- The part gives the threads that hold down a 4,320 mm linear rail on an aluminium profile beam.
- Beam slot: 10 mm mouth, lips 4.5 mm thick, then a space 20 mm wide and 8 mm high. It is open at the beam's end and free for 2,190 mm each way from the rail's middle.
- Above the slot: a 20 mm bed, then the rail, both with 6.6 mm clearance holes.
- Rail screws: 36 of M6, stainless, at 120 mm pitch, symmetrical about the rail's middle. Their tips reach 12 mm below the beam's face.
- Each screw is tightened to about 6 kN.
- Once bed and rail are on, nobody can reach into the slot.
- Surroundings: damp, with some spray.
- 12 a year.

Thirty-six loose nuts would have to be lined up blind under the bed. One long bar brings all the threads into place together, and finding the first hole finds the rest.

It is 18 x 6 mm flat bar, sawn to 4,260 mm. In the 20 x 8 mm space that leaves 2 mm of play in width and in height, enough to slide it in from the beam's end and shift it under the screws. It bears on 4 mm of lip at each side of the mouth.

The 6 mm thickness gives an M6 screw one diameter of thread, and the tip comes out 1.5 mm behind. Stainless 304 suits the damp slot and holds the thread better than aluminium would. The screws are stainless too, and such a pair can seize, so their threads take anti-seize paste before they go in, and the torque is set for greased threads.

The holes are drilled at 120 mm pitch and tapped. They must not be stepped off from hole to hole: 0.02 mm too much at each of the 35 steps would put the last hole 0.7 mm out, and a screw has only 0.3 mm of play each way in its clearance hole, which must also take up the errors of rail and bed. So the rail itself is the jig: the bar is clamped under it, middle to middle, and spotted with a 6.5 mm drill through the 36 holes that take screws. It is then drilled 5 mm and tapped M6. Bar and rail are marked at one end, and go onto the beam the same way round.

The part in CadQuery (millimetres):

```python
"""X nut bar."""

import cadquery as cq

SLOT_LIP = 4.5
NUT_BAR_W, NUT_BAR_T = 18, 6
X_RAIL_L = 4320
RAIL_PITCH = 120  # the rail carries a fortieth of its rating, and takes a screw in every second of its holes
X_RAIL_HOLES = list(range((RAIL_PITCH - X_RAIL_L) // 2, X_RAIL_L // 2, RAIL_PITCH))


def nut_bar(d, places):
    """A long slot nut: z = 0 is the profile's face."""
    return (
        cq.Workplane("XY", origin=(0, 0, -SLOT_LIP))
        .rect(2 * (max(places) + 30), NUT_BAR_W)
        .pushPoints([(x, 0) for x in places])
        .circle(d / 2)
        .extrude(-NUT_BAR_T)
    )


result = nut_bar(6, X_RAIL_HOLES)
```
